Two thin side walls of a model aircraft retract need holding 13.4 mm apart at their lower front corner. An M2 x 5 countersunk screw passes through each 1.6 mm wall in a 2.2 mm hole, both on one axis, with its head flush outside. Other pieces locate the walls and take the landing loads, so this one sees only screw clamping and engine vibration. A swinging block passes 4.9 mm from the screw axis. We make 1,200 retracts a year, with one of these in each, and every gram counts.

Only the length matters here, since the piece sets a gap and carries no landing load. I use 5 mm round bar in 7075-T6, sawn and faced to 13.4 mm. Its radius of 2.5 mm leaves 2.4 mm to the swinging block.

Each screw reaches 5 - 1.6 = 3.4 mm into the bar. I drill 1.6 mm right through, which avoids blind holes and saves a little mass, and tap M2 to 5.2 mm from each end. That leaves 1.8 mm of thread beyond the screw's tip. A small countersink starts the screw cleanly.

There are no spigots: the walls are already located elsewhere, and a second tight pair of holes would only fight the first. The 2.2 mm clearance holes let this bar settle where the walls put it.

The part in build123d (millimetres):

```python
"""Spacer."""

from build123d import *

EDGE_BREAK = 0.2
M2 = 2
M2_CORE = 1.6
M2_CLEAR = 2.2
FRAME_GAP = 13.4
SPACER_D = 5
SPACER_THREAD_L = 5.2


def rims(part, diameter, *heights):
    """The round edges of that diameter at those heights."""
    circles = part.edges().filter_by(GeomType.CIRCLE)
    return [e for e in circles if abs(2 * e.radius - diameter) < 1e-6 and any(abs(e.arc_center.Z - z) < 1e-6 for z in heights)]


def end_faces(end):
    """Both ends of a piece that lies about z = 0, looking outward."""
    return [Plane((0, 0, way * end), z_dir=(0, 0, way)) for way in (-1, 1)]


end = FRAME_GAP / 2
with BuildPart() as spacer:
    Cylinder(SPACER_D / 2, FRAME_GAP)
    chamfer(rims(spacer, SPACER_D, -end, end), EDGE_BREAK)
    with Locations(*end_faces(end)):
        Hole(M2_CORE / 2, FRAME_GAP)
        CounterSinkHole(M2 / 2, M2_CLEAR / 2, SPACER_THREAD_L, 90)

result = spacer.part
```
